A collar above the bowls of a dog feeder carries one of these on each side, to keep a bowl in its ring when a dog's nose pushes up under it with 20 N. The collar lifts away for washing.

From the post's axis, the collar's flat side is at 14.3 mm and the bowl's axis at 140 mm. The collar's lower edge is 1.3 mm below the top of the bowl's rim. The rim is 205 mm across. Inside it, the wall leans 13 degrees from upright, its line meets the rim's plane 94 mm from the bowl's axis, and a 9 mm radius joins the two. The bowl is 69.5 mm deep inside. The ring under its rim is open towards the post. The ring's two ends there touch the bowl 34 mm out from the collar's side and 3.3 mm below the rim's top, on a slope where each newton of push away from the post brings 0.93 N upward.

The bowl must neither rise nor tilt out. This piece gets wet, meets food and is near a dog's mouth. Make 60,000 a year.

Holding the rim down is not enough, because a push in the bowl's middle would swing its far side up. So the piece lies on the rim and then follows the wall down inside.

It is a strip of S355, 12 mm wide and 4 mm thick, made in a progressive die and powder coated after welding. A flat arm of 27.5 mm runs out from the collar. A bend of 6 mm inside radius, one and a half thicknesses, turns it through 77 degrees, and a 35 mm tip runs parallel to the wall, 0.4 mm off it.

The tip ends 39 mm below the rim. In a strip 3.04 mm thick, a nose under the outer rim would put at least 20 x 228 / 18.5 = 247 MPa in the root; the ring's push on the bowl adds to that. Without friction, tip and ring each press on the bowl with 20 x 204 / 30.6 = 133 N sideways, 30.6 mm being their joint lever about the rim, and the ring also pushes up with 124 N. That root would then bear (20 x 228 + 124 x 34 + 133 x 3.3) / 18.5 = 498 MPa, and S355 yields at 355 MPa, so the thinner strip would stay bent. At 4 mm, less its rounded edges, the root bears 9215 / 31.6 = 292 MPa. The strip must still be tested. S355 of this thickness takes the 6 mm bend.

The tip's corners are rounded to 2 mm. A blanked edge can cut a tongue and wears through its coat, so all other edges but those at the weld are rounded to 0.5 mm before welding. The coat must be fit for food, since the tip can dip into it.

The part in CadQuery (millimetres):

```python
"""Finger.

The origin is on the collar's flat side, 14.3 mm from the post's axis, level with the top of the bowl's rim.
X points away from the post and Z up.
"""

from math import cos, radians, sin, sqrt, tan
import cadquery as cq

BOWL_PITCH = 280
MOUTH_D, BOWL_TAPER = 188, 13
SLIDER = 28.575
FINGER_W, FINGER_T, FINGER_CORNER = 12, 4, 2
FINGER_EDGE = 0.5  # a blanked edge can cut a tongue and wears through its coat
FINGER_R, FINGER_TIP, FINGER_PLAY = 6, 35, 0.4  # the tip reaches down inside the bowl
FINGER_ANGLE = 90 - BOWL_TAPER
SLOPE = radians(FINGER_ANGLE)
MOUTH_X = (BOWL_PITCH - sqrt(MOUTH_D**2 - FINGER_W**2)) / 2
FINGER_ARM = MOUTH_X + FINGER_PLAY - SLIDER / 2 - FINGER_R * tan(SLOPE / 2)


def bend(radius, angle):
    """Point on the bend, at an angle from its start."""
    return FINGER_ARM + radius * sin(angle), -FINGER_R + radius * cos(angle)


finger = (
    cq.Workplane("XZ")
    .lineTo(FINGER_ARM, 0)
    .threePointArc(bend(FINGER_R, SLOPE / 2), bend(FINGER_R, SLOPE))
    .polarLine(FINGER_TIP, -FINGER_ANGLE)
    .polarLine(FINGER_T, 90 - FINGER_ANGLE)
    .polarLine(FINGER_TIP, 180 - FINGER_ANGLE)
    .threePointArc(bend(FINGER_R + FINGER_T, SLOPE / 2), bend(FINGER_R + FINGER_T, 0))
    .lineTo(0, FINGER_T)
    .close()
    .extrude(FINGER_W / 2, both=True)
    .faces("<Z")
    .edges("#Y")
    .fillet(FINGER_CORNER)
    .edges("|X")  # the rounding runs on from the arm and around the tip
    .fillet(FINGER_EDGE)
)

result = finger
```
